Two arms join a cutting pallet to the chains that tow it, one on each side. Design one arm that fits both; 200 a year.

Heights are from the pallet's underside, widths from its middle. The arm hangs from the pallet's side tube, which spans 1,300 to 1,360 mm. The chain runs 128.3 below, centred at 1,432. It is 36 wide and 21 high, and one of its pins, 8.28 in diameter and 50 long, is extended to be gripped on both sides of the chain.

A roller track lies between: from 1,370 outward, its underside 5 below the pallet's. A guide 15 wide runs right under the chain. Room starts 1,294 out; it is 115 deep, or 151 beyond 1,395.

The drive's peak pull is 8.3 kN along the machine, forward or back. The arms share it, but one may have to take it all if its side jams.

The track bars the straight way to the chain, so the arm goes down inside it and then out beneath. It is milled from one block of S235, which welds to the pallet's side tube. Being 40 thick and alike front and back, it serves the other side when turned round.

The stem is 40 x 40. At 4.1 kN, 4,130 x 128.3 / 10,667 gives 50 MPa of bending, and the 102 sideways offset adds 32 of shear. If one arm takes all, both double and combine to about 150, under the yield of 225 at this thickness.

The fork straddles the chain from above with a gap of 37. Its two cheeks, 6.5 thick, end 142 down, clear of the guide between them. Both are reamed in line to 8.25, so the pin is a press fit.

The fork's root corners have a radius of 9, which a 16 cutter can follow. The bend under the track has 20.

CAD program (CadQuery, mm):

```python
"""Lower tow arm. Reaches under the lower track to the chain's lower run."""

import math
import cadquery as cq

PALLET_HALF = 1360
PALLET_TUBE = (60, 120)
PALLET_Z = (715, 545)
TOW_T = 40
CHAIN_PITCH = 25.4
SPROCKET_TEETH = 23
CHAIN_W = 36
SPROCKET_R = CHAIN_PITCH / 2 / math.sin(math.pi / SPROCKET_TEETH)
CHAIN_Y = 1432
CHAIN_Z = 510


def about(middle, size):
    return middle - size / 2, middle + size / 2


PALLET_IN = PALLET_HALF - PALLET_TUBE[0]
TOW_ROOT, TOW_R, TOW_PIN, TOW_SEAT = (PALLET_IN + 10, PALLET_HALF - 10), 9, (8.28, 50), 8.25  # the pin of ISO 606 16B
FORK, FORK_GAP = about(CHAIN_Y, TOW_PIN[1]), about(CHAIN_Y, CHAIN_W + 1)
RUN_Z = [round(CHAIN_Z + side * SPROCKET_R, 1) - z for side, z in zip((1, -1), PALLET_Z)]  # each pallet's run of the chain, from its underside


def tow_fork(run):
    """Straddles the chain from above, and takes both ends of its extended pin."""
    tip, root = run - 14, run + 18
    return [(FORK[0], tip), (FORK_GAP[0], tip), (FORK_GAP[0], root, TOW_R), (FORK_GAP[1], root, TOW_R), (FORK_GAP[1], tip), (FORK[1], tip)]


low, top = RUN_Z[1] + 25, RUN_Z[1] + 60

# corners (y, z) or (y, z, radius)
outline = [
    (TOW_ROOT[0], 0),
    (TOW_ROOT[0], low, 20),
    (FORK[0], low, TOW_R),
    *tow_fork(RUN_Z[1]),
    (FORK[1], top, 20),
    (TOW_ROOT[1], top, 20),
    (TOW_ROOT[1], 0),
]

arm = (
    cq.Workplane("YZ")
    .polyline([corner[:2] for corner in outline])
    .close()
    .extrude(TOW_T / 2, both=True)
)
for y, z, radius in (corner for corner in outline if len(corner) == 3):
    arm = arm.edges("|X").edges(cq.selectors.NearestToPointSelector((0, y, z))).fillet(radius)

# seats of the chain's pin, through both prongs
pin_seats = (
    cq.Workplane("XZ", origin=(0, FORK[0], RUN_Z[1]))
    .circle(TOW_SEAT / 2)
    .extrude(-TOW_PIN[1])
)

result = arm.cut(pin_seats)
```
